Each of a delivery robot's four cabinet doors turns on a fixed upright steel rod, with a bearing at its top and bottom. The bearings sit close to food.

- Rod: 8 mm, ground stainless steel.
- Seat at one end of the door: an 11 mm bore through a 6 mm steel gear segment and a 10 mm plastic rib, which must stay in line.
- Seat at the other end: an 11 mm bore through a 10 mm rib, with at least 8 mm free beyond it.
- The bearing also carries the door's weight, about 6 N, on a fixed face, and keeps the door 2 mm off that face.
- Someone pressing down on an open door's free edge with 50 N loads each bearing sideways with about 35 N.
- No grease; 2,400 a year.

Running dry on ground steel calls for a plastic bearing, and acetal also turns cleanly from bar. At this number a lathe needs no mould.

The body is 16 mm long, the full depth of segment and rib, so a single press fit lines up both. At 11.04 mm it grips the bores by 0.04. At the other end the same bush stands 6 mm proud of the rib, which saves a second part.

The bore is 8.1 mm. Even if the press fit closes it by the full 0.04, 0.06 of play remains. A 2 mm flange, 15 mm across, sets the door's distance and takes its weight at less than 0.1 MPa. Sideways, 35 N on 8 × 16 mm is about 0.3 MPa. A 0.5 mm chamfer leads the body into its seat.

The part in build123d (millimetres):

```python
"""Hinge bush."""

from build123d import *

ROD_D = 8
SECTOR_T = 6
RIB_T = 10
BUSH_D = 11
BUSH_FLANGE = 2


def outline(*corners):
    """A polygon of (u, v) or (u, v, corner radius)."""
    with BuildSketch() as s:
        with BuildLine():
            Polyline(*[c[:2] for c in corners], close=True)
        make_face()
        for u, v, radius in (c for c in corners if len(c) == 3):
            fillet(s.vertices().sort_by_distance((u, v, 0))[0], radius)
    return s.sketch if s.sketch.face().normal_at().Z > 0 else Sketch([-s.sketch.face()])


def turned(*corners):
    """A solid of revolution about z from (radius, z)."""
    with BuildPart() as p:
        revolve(Plane.XZ * outline(*corners), Axis.Z)
    return p.part


bore, r, length = ROD_D / 2 + 0.05, BUSH_D / 2 + 0.02, SECTOR_T + RIB_T

result = turned((bore, -BUSH_FLANGE), (7, -BUSH_FLANGE), (7.5, 0.5 - BUSH_FLANGE), (7.5, 0), (r, 0), (r, length - 0.5), (r - 0.5, length), (bore, length))
```
